Our exoskeleton cart needs at least 100 kg of dead mass at its back, in a stack up to 110 mm high on the flat chassis. Nobody should lift more than 25 kg at once. Design one layer; all layers are identical, 50 a year.

Datum: cart centreline, x forward. The rear wall's outside runs from (-505, ±455) to (-560, 0); allow 15 mm for wall and slope. Stay behind x = -200. Four lugs, 36 wide, reach 44 in from the wall at y = ±157 and ±306. Two more, on the side walls at x = -371, reach in to y = ±411.

The chassis has M10 threads at (-460, ±255) and (-360, ±207). Handle tubes, 30 diameter, pass through at (-416, ±207).

Electrical units screw onto the top layer with M4: at x = -378, y = -180.5, 56.5, 79, 171; at x = -375, y = -328.5, -271.5, 226, 298; at x = -390, y = 316.5, 383.5. Earth: M4 at (-452, 0).

The mass has to sit low and far back, and come in pieces that one person can lift. Steel plate is the cheapest dense stock, and a flat outline suits laser cutting with no tooling. At 20 mm thick, a plate reaching from x = -330 to the rear wall and 790 mm wide weighs about 22 kg. Five make about 109 kg in 100 mm of height.

The rear edge follows the wall 20 mm inside its outer line. Four notches, 48 wide, clear the lugs by 6 mm a side. The M10 screws pass through 11 mm holes and clamp the whole stack; 30.6 mm holes let the handle tubes through.

Only the top plate needs the M4 threads, but every plate has them, so there is one drawing and no wrong order of stacking. They are blind, about 11 mm deep. Powder coat keeps rust off, but it also insulates and clogs threads. So the M4 holes are plugged while it goes on, and toothed washers under the earth terminal and the M10 heads bite through it, to carry the earth on to the chassis.

The part in build123d (millimetres):

```python
"""Ballast plate."""

from math import atan2, degrees
from build123d import *

PITCH = {2.5: 0.45, 3: 0.5, 4: 0.7, 5: 0.8, 6: 1, 8: 1.25, 10: 1.5, 12: 1.75, 16: 2}
CLEAR = {2.5: 2.9, 3: 3.4, 4: 4.5, 5: 5.5, 6: 6.6, 8: 9, 10: 11, 12: 13.5}
CART_PLAN = [(264, 0, 300), (240, 152, 70), (-238, 152, 190), (-238, 455, 75), (-505, 455, 75), (-560, 0, 300)]  # the left half, at CART_LOW
CART_LOW, CART_HIGH, CART_DRAFT = 160, 700, 28
CHASSIS_Z, PLATE_T, CHASSIS_INSET = 131, 20, 20
CHASSIS_TOP = CHASSIS_Z + PLATE_T
BALLAST_FRONT, BALLAST_Y, BALLAST_PLATES = -330, 395, 5  # the stack's front edge, half its width and its number of plates. With the exoskeleton's support arm at its worst reach, it takes 160 N at the wearer's harness to lift one of the cart's castors
BALLAST_TOP = CHASSIS_TOP + BALLAST_PLATES * PLATE_T
HANDLE_D = 30
HANDLE_X = -416
HANDLE_Y = 207
BOXES = {"Power supply": (-378, -62, 124, 225, 41), "Main controller": (-378, 125, 120, 80, 35), "Safety relay": (-375, -300, 100, 45, 70),
         "Brake chopper": (-375, 262, 90, 60, 40), "Backup supply": (-390, 350, 130, 55, 110)}  # x, y, sizes
DOWN = (Align.CENTER, Align.CENTER, Align.MAX)
FLIP = Rot(180, 0, 0)
FACING = {"+x": Rot(0, 90, 0), "-x": Rot(0, -90, 0), "+y": Rot(-90, 0, 0), "-y": Rot(90, 0, 0), "+z": Rot(0, 0, 0), "-z": FLIP}


def outline(*corners, plane=Plane.XY):
    """A closed sketch through corners (x, y) or (x, y, radius)."""
    radii = [corner[2] if len(corner) > 2 else 0 for corner in corners]
    with BuildSketch(plane) as sketch:
        with BuildLine():
            if any(radii):
                FilletPolyline(*[corner[:2] for corner in corners], radius=radii, close=True)
            else:
                Polyline(*[corner[:2] for corner in corners], close=True)
        make_face()
    face = sketch.sketch.face()
    return face if face.normal_at().dot(plane.z_dir) > 0 else -face


def mirrored(*half):
    """Corners above the x axis, and their images below it."""
    return [*half, *[(x, -y, *rest) for x, y, *rest in half[::-1] if y]]


def spots(facing, *points):
    """Places on a face that looks that way; a screw put there goes into the face."""
    return [Pos(*point) * FACING[facing] for point in points]


def moved(frame, places, out=0):
    """Places taken into another frame, and lifted off their face by out."""
    return [frame * place * Pos(0, 0, out) for place in places]


def holes(places, d, depth, out=0):
    with Locations(*moved(Pos(), places, out)):
        Cylinder(d / 2, depth, align=DOWN, mode=Mode.SUBTRACT)


def tapped(places, d, engaged, out=0):
    """Blind threads, with room for the tap beyond the screw's tip."""
    holes(places, d, engaged + 3.5 * PITCH[d], out)


def both(half):
    return -half, half


def cart_plan(inset, z):
    with BuildSketch(Plane.XY.offset(z)) as plan:
        add(outline(*mirrored(*CART_PLAN)))
        if inset:
            offset(amount=-inset)
    return plan.sketch


def on_wall(corner, along, side=1):
    """A place on the shell's outside at the chassis' top, so far along the wall that starts at that corner of the plan; x points inward."""
    a, b = (Vector(*CART_PLAN[k][:2]) for k in (corner, corner + 1))
    way = (b - a).normalized()
    at = a + way * along
    return Pos(at.X, side * at.Y, CHASSIS_TOP) * Rot(0, 0, side * degrees(atan2(way.X, -way.Y))) * Pos((CHASSIS_TOP - CART_LOW) * CART_SLOPE, 0, 0)


CART_SLOPE = CART_DRAFT / (CART_HIGH - CART_LOW)
SHELL_BLOCKS = [on_wall(corner, along, side) for corner, along in ((1, 130), (4, 300)) for side in (-1, 1)]
WING_BLOCKS = {side: [on_wall(3, 133, side), on_wall(4, 150, side)] for side in (-1, 1)}
BALLAST_SCREWS = spots("+z", *[(x, y, BALLAST_TOP) for x, half in ((-460, 255), (BALLAST_FRONT - 30, HANDLE_Y)) for y in both(half)])
EARTH_STUD = spots("+z", (-452, 0, BALLAST_TOP))


def box_screws(name):
    x, y, _, width, _ = BOXES[name]
    return spots("+z", *[(x, y + way * (width / 2 + 6), BALLAST_TOP + 2) for way in both(1)])


def round_ended(start, end, half, radius):
    return outline((start, -half), (end, -half, radius), (end, half, radius), (start, half))


with BuildPart() as plate:
    extrude(cart_plan(CHASSIS_INSET, 0), PLATE_T)
    extrude(outline(*mirrored((BALLAST_FRONT, BALLAST_Y, 25), (-600, BALLAST_Y))), PLATE_T, mode=Mode.INTERSECT)
    for place in (*SHELL_BLOCKS[2:], WING_BLOCKS[-1][1], WING_BLOCKS[1][1]):  # the back wall's blocks come down past it
        extrude(place * round_ended(0, 50, 24, 6), -CHASSIS_TOP, mode=Mode.SUBTRACT)
    top = Pos(0, 0, PLATE_T - BALLAST_TOP)
    holes(moved(top, BALLAST_SCREWS), CLEAR[10], PLATE_T)
    holes(spots("+z", *[(HANDLE_X, y, PLATE_T) for y in both(HANDLE_Y)]), HANDLE_D + 0.6, PLATE_T)
    tapped(moved(top, [screw for name in BOXES for screw in box_screws(name)], -2) + moved(top, EARTH_STUD), 4, 9)

result = plate.part
```
